All outside lines of a robot's control cabinet plug into one removable side wall. Positions are from the middle of its opening, x toward the cabinet's back.

- Opening: 483.8 × 305.9 mm.
- Ten M4 threaded posts: at x = ±232.9 and ±77.6 with y = ±144, and at x = ±232.9 with y = 0. They set the gap for a foam seal.
- Connectors: one M20 mains inlet; four M16 sockets and one M16 air coupling, with 19 mm nuts.
- A hanging harness and its clamp lie close behind x = −55 to 57; drives fill the space beyond x = 105.
- The cover must be earthed by its own M4 stud.
- It must come off for service, in a dusty hall.

Yearly need: 300.

The wall is flat and carries only connectors, so it is a laser-cut sheet of DC01, 1.9 mm thick and powder coated. At 481.8 × 303.9 mm it has 1 mm of play all round and lifts out easily.

Ten 4.5 mm holes match the posts. No two neighbours are more than about 155 mm apart, which keeps the sheet from bowing off its foam between screws.

Harness and drives leave a wide free space only toward the door, so every connector goes to x = −70 or beyond. Three sockets and the air coupling form a row at y = 100 with a 40 mm pitch, leaving room for fingers round each plug. The fourth socket sits below the first. The mains inlet is kept apart at (−75, −90), away from the signal plugs.

Foam and paint can't be trusted as an earth path. A 4 mm hole at (−170, −20) takes the pressed-in stud.

CAD program (build123d, mm):

```python
"""Side cover."""

from build123d import *

PEDESTAL_H = 490
SIDE = 560
TUBE = 38.1
PLATE_T = 15.88
RAIL_LOW = 92
SPAN = SIDE - 2 * TUBE
SILL, LINTEL = RAIL_LOW + TUBE, PEDESTAL_H - PLATE_T - TUBE
BAY_H = LINTEL - SILL
SHEET = 1.9
SIDE_GAP = 1
SIDE_SCREW_IN = 9
PANEL_KEY = (3.2, 1.8)
VENT_CUT = 125
INLET_AT, INLET_D, BOND_AT = (-75, -90), 20.4, (-170, -20)
SOCKETS, AIR_AT, SOCKET_D = {"pendant": (-190, 100), "guard": (-150, 100), "gripper": (-110, 100), "release": (-190, 45)}, (-70, 100), 16.2
CLEAR = {3: 3.4, 4: 4.5, 5: 5.5, 6: 6.6, 8: 9, 10: 11, 12: 13.5}  # ISO 273, medium


def keyed_hole(d):
    with BuildSketch() as hole:
        Circle(d / 2)
        Rectangle(PANEL_KEY[0], d / 2 + PANEL_KEY[1], align=(Align.CENTER, Align.MIN))
    return hole.sketch


SIDE_SCREWS = [(x * (SPAN / 2 - SIDE_SCREW_IN), y * (BAY_H / 2 - SIDE_SCREW_IN)) for x in (-1, -1 / 3, 1 / 3, 1) for y in (-1, 0, 1) if y or abs(x) == 1]
holes = [(INLET_D, [INLET_AT]), (SOCKET_D, [*SOCKETS.values(), AIR_AT]), (CLEAR[4], SIDE_SCREWS), (4, [BOND_AT])]
keyed = ()
windows = ()
gap = SIDE_GAP

with BuildPart() as sheet:
    with BuildSketch():
        Rectangle(SPAN - 2 * gap, BAY_H - 2 * gap)
        for d, places in holes:
            with Locations(*places):
                Circle(d / 2, mode=Mode.SUBTRACT)
        for d, places in keyed:
            with Locations(*places):
                add(keyed_hole(d), mode=Mode.SUBTRACT)
        for at in windows:
            with Locations(at):
                RectangleRounded(VENT_CUT, VENT_CUT, 1, mode=Mode.SUBTRACT)
    extrude(amount=SHEET)

result = sheet.part
```
